Gear case and swing arm for a floor robot's drive wheel. One part must serve left and right: 200,000 a year.

Datum: motor axis, on the motor's mounting face; x toward the wheel, z away from the motor.

- Motor: ø24.4 x 30.8, boss ø6.4, two M3 holes 17 apart.
- Gear pins: ø2, at x 15 from z 0.9 and x 32.1 from z 3. Largest gear: ø36.3 at x 54.5. The cover closes at z 17.
- Axle bearing: 8 x 16 x 5, at x 54.5, z -4 to 1. The wheel's middle is at z -10.5.
- The arm pivots on the motor's axis, in a ø28.3 seat at z -21.7 to -23.5, and swings 27°. The cover carries the other pivot. The wheel well's walls, at z -21.7 and 21.2, keep the arm from sliding. A stop 21 above the axis at x 54.5 ends its rise; the floor's edge, meeting the lower flank at x 13.4, ends its fall.
- Spring ø9: 19 N at x 28.5, on a seat 19.2 above the axis.
- Near full drop, a point at x 4, 18 below the axis, presses a switch.

Wheel load 23 N, torque 0.8 N m peak. Grease inside, hair outside.

PA6 is tough, takes grease and stands the rubbing at the pivot. The case is a tray with a 1.8 mm floor and 1.6 mm walls round the gears, parted at its rim, where the cover shuts it against hair.

The pivot is a sleeve round the motor, 28.5 mm across at its root and 24.5 mm long. It guides the motor and carries the arm in one feature, and the motor's leads only twist instead of travelling.

The bearing sits in a pocket moulded to the outside of the floor, as near the wheel as it can be, to keep the overhang short. Its seat is 15.94 mm, a light press, with a tapered lead-in and a shoulder behind.

Pins press into 1.96 mm holes in bosses that also set the gears' height. Spring seat and switch lug appear on both flanks, so the case is symmetrical and one mould serves both sides of the robot.

The model, in build123d:

```python
"""Wheel case."""

import math
from build123d import *

DRAFT = 1
SLIGHT = 0.6  # draft on ribs and deep walls
PLAY = 0.2  # running clearance between mouldings
PILOT_D = 2.15
PILOT_DEPTH = 9
SMALL_BOSS_D = 4.6
SMALL_PILOT_D = 1.6
SMALL_DEPTH = 6.6


def climb(run, angle):
    return run * math.tan(math.radians(angle))


def lean(height, draft=DRAFT):
    return climb(abs(height), draft)


def polar(radius, angle, centre=(0, 0)):
    return centre[0] + radius * math.cos(math.radians(angle)), centre[1] + radius * math.sin(math.radians(angle))


PINION_TEETH = 12
FIRST_TEETH, FIRST_MODULE = 48, 0.5
SECOND_TEETH, SECOND_MODULE = 45, 0.6
OUTPUT_TEETH, OUTPUT_MODULE = 44, 0.8
FIRST_AT = (PINION_TEETH + FIRST_TEETH) * FIRST_MODULE / 2
SECOND_AT = FIRST_AT + (PINION_TEETH + SECOND_TEETH) * SECOND_MODULE / 2
OUTPUT_AT = SECOND_AT + (PINION_TEETH + OUTPUT_TEETH) * OUTPUT_MODULE / 2
CASE_WALL, CASE_RIM = 1.8, 17
CASE_CIRCLES = [(0, 14.5), (OUTPUT_AT, 21)]
CASE_SCREWS = [(21, -14.2), (21, 14.2), (OUTPUT_AT + 21.3, 0)]
FIRST_Z = 3.2, 3.6, 6.2, 10.6  # thrust collar, wheel, pinion, end
SECOND_Z = 6.4, 6.8, 10.2, 16.6
PIN_D = 2
FIRST_PIN_Z, SECOND_PIN_Z = 0.9, 3
AXLE_BEARING = 8, 16, 5, 10.6  # 688: bore, outside, width, inner ring
BEARING_Z = -4
SLEEVE_D, SLEEVE_L = 28.5, 24.5
MOTOR_370 = 24.4, 30.8, 6.4, 2, 17  # can diameter and length, boss, shaft, between the M3 threads
SPRING_SEAT_AT, SPRING_SEAT_Y = 28.5, 19.2  # on the wheel case's flank
DROP_LUG = 3.5, 5.1, 18  # from x, to x, to y; presses the drop switch at the end of the arm's fall
ARM_X = 127.5  # the motor's mounting face (z = 0 here), from the robot's middle, as are the wheel well's first two figures
WHEEL_WELL = 104, 150.5, -37, 73
HOOD_WALL = 1.8
ARM_THRUST = WHEEL_WELL[0] + HOOD_WALL + 0.6, WHEEL_WELL[1] - HOOD_WALL - PLAY  # ends of the ribs that guide the arm between the well's walls
THRUST_RIB = 2, 1.4  # height, thickness


def facing_up(edges):
    face = Face(Wire(edges))
    return face if face.normal_at().Z > 0 else Face(Wire([e.reversed() for e in reversed(edges)]))


def outline(*corners):
    """A polygon through (x, y), or (x, y, corner radius)."""
    points, runs = [Vector(*c[:2]) for c in corners], []
    for k, (p, c) in enumerate(zip(points, corners)):
        a, b = (points[k - 1] - p).normalized(), (points[(k + 1) % len(points)] - p).normalized()
        radius, half = c[2] if len(c) > 2 else 0, math.radians(a.get_angle(b)) / 2
        back = radius / math.tan(half)
        runs.append((p + a * back, p + (a + b).normalized() * (radius / math.sin(half) - radius), p + b * back) if radius else (p,))
    edges = []
    for run, following in zip(runs, runs[1:] + runs[:1]):
        if len(run) == 3:
            edges.append(Edge.make_three_point_arc(*run))
        if (run[-1] - following[0]).length > 1e-6:
            edges.append(Edge.make_line(run[-1], following[0]))
    return facing_up(edges)


def rect(x0, x1, y0, y1, radius=0):
    (x0, x1), (y0, y1) = sorted((x0, x1)), sorted((y0, y1))
    return outline((x0, y0, radius), (x1, y0, radius), (x1, y1, radius), (x0, y1, radius))


def around(at, width, depth, radius=0):
    return rect(at[0] - width / 2, at[0] + width / 2, at[1] - depth / 2, at[1] + depth / 2, radius)


def hull(circles, grow=0):
    """The outline round circles (x, radius) that lie along the x axis."""
    circles = [(x, r + grow) for x, r in circles]
    turns = [180, *(math.degrees(math.acos((a[1] - b[1]) / (b[0] - a[0]))) for a, b in zip(circles, circles[1:])), 0]
    on = lambda k, angle: polar(circles[k][1], angle, (circles[k][0], 0))
    last, edges = len(circles) - 1, []
    edges.append(Edge.make_three_point_arc(on(0, turns[1]), on(0, 180), on(0, -turns[1])))
    for side, order in ((-1, range(1, last + 1)), (1, range(last - 1, -1, -1))):
        for k in order:
            enter, leave = (turns[k], turns[k + 1]) if side < 0 else (turns[k + 1], turns[k])
            edges.append(Edge.make_line(on(k + side, side * enter), on(k, side * enter)))
            if k == last:
                edges.append(Edge.make_three_point_arc(on(k, -enter), on(k, 0), on(k, enter)))
            elif k:
                edges.append(Edge.make_three_point_arc(on(k, side * enter), on(k, side * (enter + leave) / 2), on(k, side * leave)))
    return facing_up(edges)


def prism(face, start, end, draft=DRAFT, plane=Plane.XY):
    """The outline at height start, drawn to height end, leaning inward by the draft."""
    rise = Vector(0, 0, abs(end - start))
    solid = Solid.extrude_taper(face, rise, draft) if draft else Solid.extrude(face, rise)
    return (solid if end > start else solid.mirror(Plane.XY)).moved(plane.location * Pos(0, 0, start))


def cone(at, d, start, end, draft=DRAFT, plane=Plane.XY):
    """A round pin, d across at height start."""
    rise = abs(end - start)
    solid = Solid.make_cone(d / 2, d / 2 - lean(rise, draft), rise) if draft else Solid.make_cylinder(d / 2, rise)
    return solid.moved(plane.location * Pos(at[0], at[1], start) * Rot(0 if end > start else 180, 0, 30))


def each(things):
    return things if isinstance(things, list) else [things]


def pad(faces, start, end, draft=DRAFT, plane=Plane.XY):
    add([prism(f, start, end, draft, plane) for f in each(faces)])


def pocket(faces, mouth, floor, draft=DRAFT, plane=Plane.XY):
    add([prism(f, mouth, floor, draft, plane) for f in each(faces)], mode=Mode.SUBTRACT)


def boss(points, d, start, end, draft=SLIGHT, plane=Plane.XY):
    """Round bosses, d across at their free end."""
    add([cone(p, d + 2 * lean(end - start, draft), start, end, draft, plane) for p in each(points)])


def bore(points, d, mouth, floor, draft=0, plane=Plane.XY):
    """Round holes, d across at their floor."""
    add([cone(p, d + 2 * lean(floor - mouth, draft), mouth, floor, draft, plane) for p in each(points)], mode=Mode.SUBTRACT)


def pilots(points, top, way, small=False, plane=Plane.XY):
    d, depth = (SMALL_PILOT_D, SMALL_DEPTH) if small else (PILOT_D, PILOT_DEPTH)
    bore(points, d, top, top - way * depth, SLIGHT, plane)


def gear_case(circles, rim, screws, motor, pins):
    """Floor, wall, screw bosses, the motor's holes, and a seat (x, height, pin's foot) for each pin."""
    with BuildPart() as case:
        pad(hull(circles), rim, 0, SLIGHT)
        pocket(hull(circles, -CASE_WALL + 0.2), rim, CASE_WALL, SLIGHT)
        for place in screws:
            if hull(circles, -2).is_inside(place):
                boss(place, SMALL_BOSS_D - 0.2, CASE_WALL, rim)
            else:
                add(cone(place, SMALL_BOSS_D, rim, 0, SLIGHT) - prism(hull(circles, -0.9), rim, 0, SLIGHT))
        pilots(screws, rim, 1, small=True)
        for x, top, foot in pins:
            boss((x, 0), 5, CASE_WALL, top)
            bore((x, 0), PIN_D - 0.04, top, foot)
        bore((0, 0), motor[2] + 0.1, 0, CASE_WALL)
        bore([(0, side * motor[4] / 2) for side in (-1, 1)], 3.3, 0, CASE_WALL)
    return case.part


TRAIN_FEET = [(FIRST_AT, FIRST_Z[0] - PLAY, FIRST_PIN_Z), (SECOND_AT, SECOND_Z[0] - PLAY, SECOND_PIN_Z)]


def bearing_housing(x):
    boss((x, 0), AXLE_BEARING[1] + 3.8, 0, BEARING_Z - 1.5)
    bore((x, 0), AXLE_BEARING[1] + 0.1, CASE_WALL, BEARING_Z + 2.9, 5)  # lead-in
    bore((x, 0), AXLE_BEARING[1] - 0.06, BEARING_Z + 2.9, BEARING_Z)
    bore((x, 0), AXLE_BEARING[1] - 2.4, BEARING_Z, BEARING_Z - 1.5)


with BuildPart() as case:
    add(gear_case(CASE_CIRCLES, CASE_RIM, CASE_SCREWS, MOTOR_370, TRAIN_FEET))
    bearing_housing(OUTPUT_AT)
    add(cone((0, 0), SLEEVE_D, 0, -SLEEVE_L, SLIGHT))  # the arm's inner trunnion, round the motor
    pad(around((SLEEVE_D / 2 + 0.5, 0), THRUST_RIB[0] + 1, THRUST_RIB[1]), 0, ARM_THRUST[0] - ARM_X, SLIGHT)
    bore((0, 0), MOTOR_370[0] + 0.3, -SLEEVE_L, 0, SLIGHT)
    for side in (-1, 1):  # spring seats and lugs: the case serves left and right
        x0, x1 = SPRING_SEAT_AT - 7, SPRING_SEAT_AT + 7
        corners = [(x0 + 2.2, 16.6), (x1, 17.9), (x1, SPRING_SEAT_Y + 1.5), (x1 - 1.6, SPRING_SEAT_Y + 1.5), (x1 - 1.6, SPRING_SEAT_Y), (x0 + 2.2, SPRING_SEAT_Y)]
        pad(outline(*((x, side * y) for x, y in corners)), CASE_RIM, 0, SLIGHT)
        pad(rect(*DROP_LUG[:2], side * (CASE_CIRCLES[0][1] - 0.5), side * DROP_LUG[2]), CASE_RIM, 0, SLIGHT)

result = case.part
```
